A radar drum, 108 mm across, 150 mm long and 620 g, hangs below a horizontal cross tube at the back of a farm drone. One bracket at each end of the drum holds it. Please design that bracket so that the same piece fits both ends.

Take the tube's axis, in the plane of the drum's end face, as datum. The tube is 18 mm across. An M4 bolt crosses it horizontally, 8.5 mm outward from that plane. The drum's axis lies 72 mm below. Its end face has two M4 threads, 11 mm above and 11 mm below the drum's axis.

Landing shocks reach 10 g in any direction, so 30 N a bracket. The drum must not turn on the tube, or the radar looks at the ground. Rain, dust and sun. 20,000 a year.

The cross bolt settles the top: a closed collar slides over the tube, and the bolt stops it from turning or sliding. The collar is 14 mm wide and 26 mm across, bored 18.4 mm at its outer end. Draft narrows the bore to 18.1 mm at the drum, which still slides over the tube.

Below it hangs a flat channel in PA6-GF30. Its 3.5 mm floor lies on the drum's end and takes both screws. A 3 mm rim, 10 mm high in all, stiffens it against sideways shocks. Just under the collar, 30 N × 59 mm = 1.8 N m meets about 127 mm³, or 14 MPa, which is little for glass-filled nylon even when damp.

At 20,000 a year a mould pays. Collar, channel and screw holes all open along the tube's axis, so the tool needs no slides. The channel has 1° of draft and the collar 0.6°; the screw holes are straight, but only 3.5 mm deep, so their pins still draw. Only the cross hole runs another way, and it is drilled afterwards. The bracket is symmetrical, so it fits either end.

The part in CadQuery (millimetres):

```python
"""Radar hanger."""

import cadquery as cq

STAY_D = 18
DRUM_L = 150
DRUM_DROP = 72
DRUM_SCREWS = 11
HANGER_T, HANGER_W, HANGER_D = 3.5, 14, 26
CLEAR = {2.9: 3.3, 3: 3.4, 4: 4.5, 4.2: 4.7, 5: 5.5, 6: 6.2}
SIDES = (1, -1)


def outline(points, radius):
    return cq.Sketch().polygon(points + points[:1]).vertices().fillet(radius)


HANGER_BOLT = DRUM_L / 2 + HANGER_W / 2 + 1.5
drilled = True

arm = outline([(-9, 0), (-12, -DRUM_DROP - 22), (12, -DRUM_DROP - 22), (9, 0)], 6)
pocket = outline([(-6, -3), (-9, -DRUM_DROP - 19), (9, -DRUM_DROP - 19), (6, -3)], 3)

result = (
    cq.Workplane("XY")
    .placeSketch(arm)
    .extrude(10, taper=1)
    .cut(cq.Workplane("XY", origin=(0, 0, 10)).placeSketch(pocket).extrude(HANGER_T - 10, taper=1))
    .union(cq.Workplane("XY").circle(HANGER_D / 2).extrude(HANGER_W, taper=0.6))
    .cut(
        cq.Workplane("XY", origin=(0, 0, HANGER_W))
        .circle((STAY_D + 0.4) / 2)
        .extrude(-HANGER_W, taper=0.6)
    )
    .cut(
        cq.Workplane("XY")
        .pushPoints([(0, -DRUM_DROP + s * DRUM_SCREWS) for s in SIDES])
        .circle(CLEAR[4] / 2)
        .extrude(HANGER_T)
    )
)
if drilled:
    result = result.cut(
        cq.Workplane("YZ")
        .center(0, HANGER_BOLT - DRUM_L / 2)
        .circle(CLEAR[4] / 2)
        .extrude(HANGER_D, both=True)
    )
```
